This part closes the underside of a mobile robot's body at one end, against wheel spray. 600 a year.

Datum: robot centre at floor level; x toward the end, y across, z up.
- Bay wall: outer face x = 132, M4 threads at z = 202, y = ±46 and ±232.
- Axle plate: underside z = 239, M4 threads at (299, ±45) and (227.3, ±227.2), M5 threads at (286.6, ±224.4) and (189.4, ±189.1).
- Steering outputs, Ø60, turn at (247, ±182). Around them a pin sweeps up to z = 235, out to radius 61, and a home switch's roller up to z = 236.8, out to radius 53; tyres and brackets below sweep radius 112.
- Two kinds of screw heads under this part have a second task. The M5 cap heads reach down to z = 232.5 and are the steering's end stops, which the pin strikes. The M4 button head at (227.3, ±227.2) presses the roller.
- Skin: inside 717 × 497, corners R68.5. It is lowered over this part from above; a separate rubber lip closes the gap.
- Side hatches have flanges at x = 133 to 134.5, reaching in to y = ±228. Their top edge slopes from z = 192 there to z = 195.5 at y = ±246.
- No load but spray and grit, and the clamping of the stop screws. The pin pushes on their heads with about 590 N, from the steering's peak of 34 N m at radius 58.

The axle plate takes the push on the stop screws, and this sheet is only clamped under their heads, so I use 1.5 mm 5052 aluminium, laser-cut, bent once and powder-coated. The sheet lies flat against the axle plate. Its lower face is then at 237.5, which leaves 2.5 mm over the sweeping pin and 0.7 mm over the switch's roller, the tightest gap here. One bend with a 1.5 mm inside radius turns a 47 mm leg down the bay wall, past the row of threads at 202. The leg stays within 1.5 mm of the wall, which leaves at least 1.5 mm to the sweeping brackets.

The outline stops 2 mm short of the skin all round, so that a rolled and welded skin still drops over it; the rubber lip takes up the difference. Round each steering output the hole is Ø64, 2 mm clear of the turning flange. The M4 holes are 4.5 mm and the M5 holes 5.5 mm. The leg's two lower corners are notched, because the hatch flanges lie in the same plane as the leg there.

CAD program (FreeCAD, mm):

```python
"""Lower cover."""

from math import cos, radians, sin
import FreeCAD as App
import Part
from FreeCAD import Vector

LENGTH, WIDTH, CORNER_R = 720, 500, 70
WHEELBASE = 494
TRACK = 364
AXLE_X = WHEELBASE / 2
AXLE_Y = TRACK / 2
SIDES = (-1, 1)
PASS = {2.5: 2.9, 3: 3.4, 4: 4.5, 5: 5.5, 6: 6.6}  # clearance holes
SKIN_T = 1.5
AXLE_PLATE_T = 6
COVER_T = 1.5
BAY_X = 132
BAY_Y = 239
BAY_TOP = 245
AXLE_PLATE_Z = BAY_TOP - AXLE_PLATE_T
COVER_Z, COVER_FOOT, COVER_SCREW_Z = AXLE_PLATE_Z - COVER_T, 192, 202
COVER_SCREW_Y = (-232, -46, 46, 232)
COVER_EDGE = BAY_X + 5
COVER_PLAY = 2
COVER_FLOOR_SCREWS = [(AXLE_X + 52, s * 45) for s in SIDES]
PLATE_OUTER = 37
SWITCH_SIZE = (27.8, 10.3, 15.9)
SWITCH_PITCH = (22.2, 10.3)
SWITCH_U = -8.6
SWITCH_HOLES = [(-s * SWITCH_PITCH[0] / 2, s * SWITCH_PITCH[1] / 2) for s in (1, -1)]
SWITCH_PLATE_T = 3
STRIKER = (SWITCH_U + SWITCH_HOLES[0][0], -PLATE_OUTER - SWITCH_PLATE_T - SWITCH_SIZE[1] / 2)
STOP_R = 58
STOP_PIN_ANGLE = 20
STOP_SWING = 117
STOP_SCREWS = [(STOP_R * sin(radians(a)), STOP_R * cos(radians(a))) for a in (STOP_PIN_ANGLE + STOP_SWING, STOP_PIN_ANGLE - STOP_SWING)]
FLANGE_D = 60


def bent(x, edge, top, foot, t, y):
    """A sheet bent down from its edge at the top to its foot, at an inner radius of one thickness, from -y to y."""
    def at(px, pz):
        return Vector(px, -y, pz)

    cx, cz = x + 2 * t, top - 2 * t  # centre of the bend
    k = cos(radians(45))
    section = Part.Wire([
        Part.makeLine(at(edge, top), at(cx, top)),
        Part.Arc(at(cx, top), at(cx - 2 * t * k, cz + 2 * t * k), at(x, cz)).toShape(),
        Part.makeLine(at(x, cz), at(x, foot)),
        Part.makeLine(at(x, foot), at(x + t, foot)),
        Part.makeLine(at(x + t, foot), at(x + t, cz)),
        Part.Arc(at(x + t, cz), at(cx - t * k, cz + t * k), at(cx, top - t)).toShape(),
        Part.makeLine(at(cx, top - t), at(edge, top - t)),
        Part.makeLine(at(edge, top - t), at(edge, top)),
    ])
    return Part.Face(section).extrude(Vector(0, 2 * y, 0))


def drill(shape, points, d, depth, way):
    return shape.cut([Part.makeCylinder(d / 2, depth, p, way) for p in points])


def both_corners(points):
    """Points at both corners of one end, given from the steering axis: u toward the robot's end, v toward its middle plane. The results count from the middle of the axle plate."""
    return [(u, s * (AXLE_Y - v)) for s in SIDES for u, v in points]


def on_top(points):
    """Points that count from the middle of the axle plate, on the cover's top face."""
    return [Vector(AXLE_X + x, y, AXLE_PLATE_Z) for x, y in points]


inside = SKIN_T + COVER_PLAY
end_x, side_y = LENGTH / 2 - inside, WIDTH / 2 - inside
cover = Part.makeBox(end_x - COVER_EDGE, 2 * side_y, COVER_T, Vector(COVER_EDGE, -side_y, COVER_Z))
corners = [e for e in cover.Edges if e.CenterOfMass.x > end_x - 0.1 and abs(e.CenterOfMass.y) > side_y - 0.1]
cover = cover.makeFillet(CORNER_R - inside, corners)
cover = cover.fuse(bent(BAY_X, COVER_EDGE, AXLE_PLATE_Z, COVER_FOOT, COVER_T, BAY_Y)).removeSplitter()

for s in SIDES:  # room for the hatch's flanges
    points = [(s * BAY_Y, COVER_FOOT + 5), (s * BAY_Y, COVER_FOOT), (s * (BAY_Y - 14), COVER_FOOT), (s * (BAY_Y - 10), COVER_FOOT + 4)]
    outline = Part.makePolygon([Vector(BAY_X, y, z) for y, z in points + points[:1]])
    cover = cover.cut(Part.Face(outline).extrude(Vector(COVER_T, 0, 0)))

down = Vector(0, 0, -1)
cover = drill(cover, on_top(both_corners([(0, 0)])), FLANGE_D + 4, COVER_T, down)
cover = drill(cover, on_top(both_corners(STOP_SCREWS)), PASS[5], COVER_T, down)
cover = drill(cover, on_top(both_corners([STRIKER]) + [(x - AXLE_X, y) for x, y in COVER_FLOOR_SCREWS]), PASS[4], COVER_T, down)
cover = drill(cover, [Vector(BAY_X, y, COVER_SCREW_Z) for y in COVER_SCREW_Y], PASS[4], COVER_T, Vector(1, 0, 0))

result = cover
Part.show(result)
```
